We need the lower side member of a welded frame for a 500 kg indoor transport vehicle. Take x along the vehicle from its middle, and heights from the ground.

It lies on a floor plate whose top is at 40. Two uprights, 40 mm square, stand on it at x = ±400 with their feet at 80. Cross tubes 40 high meet its inner side at x = -245, 130, 200 and 315, and thin sheet walls at x = ±353. A 40 mm square cap closes each end and takes a diagonal tie.

When the floor leaves two casters carrying the vehicle, braces pull the upright feet apart with 4.3 kN, acting at a height of 97. It lives indoors. We need 240 a year.

The member is mainly a tie, with some bending because the pull acts 37 mm above its centre line. Square tube suits both, and gives flat faces for the uprights and cross tubes. I use S235, 40 x 40 x 2, sawn square.

The length is 840 mm, so the ends finish flush with the outer faces of the uprights and the caps sit flat.

The pull gives 4,300 N / 286 mm² = 15 MPa at the vent. The offset adds 4.3 kN x 37 mm = 159 N m, which is 49 MPa on a section modulus of about 3,240 mm³ there. Together that is 64 MPa against a yield of 235, so a thicker wall would only add weight.

The caps seal the tube, so a 4 mm hole through the top wall at mid-length lets hot air out during welding. It is clear of both uprights.

The model, in CadQuery:

```python
"""Sill. The origin is the middle of the tube, 60 above the ground; x runs along the vehicle and z points up."""

import cadquery as cq

TUBE = 40
TUBE_R = 4
SILL_WALL = 2
DRIVE_X = 550
BEARER_SPAN = 300
INNER_X = DRIVE_X - BEARER_SPAN / 2
VENT = 4


def tube(side, wall, length, r=TUBE_R):
    """Square tube along x."""
    bore = side - 2 * wall
    outer = cq.Workplane("XY").box(length, side, side).edges("|X").fillet(r)
    inner = cq.Workplane("XY").box(length, bore, bore).edges("|X").fillet(r - wall)
    return outer.cut(inner)


vent = cq.Workplane("XY").circle(VENT / 2).extrude(TUBE)

result = tube(TUBE, SILL_WALL, 2 * INNER_X + TUBE).cut(vent)
```
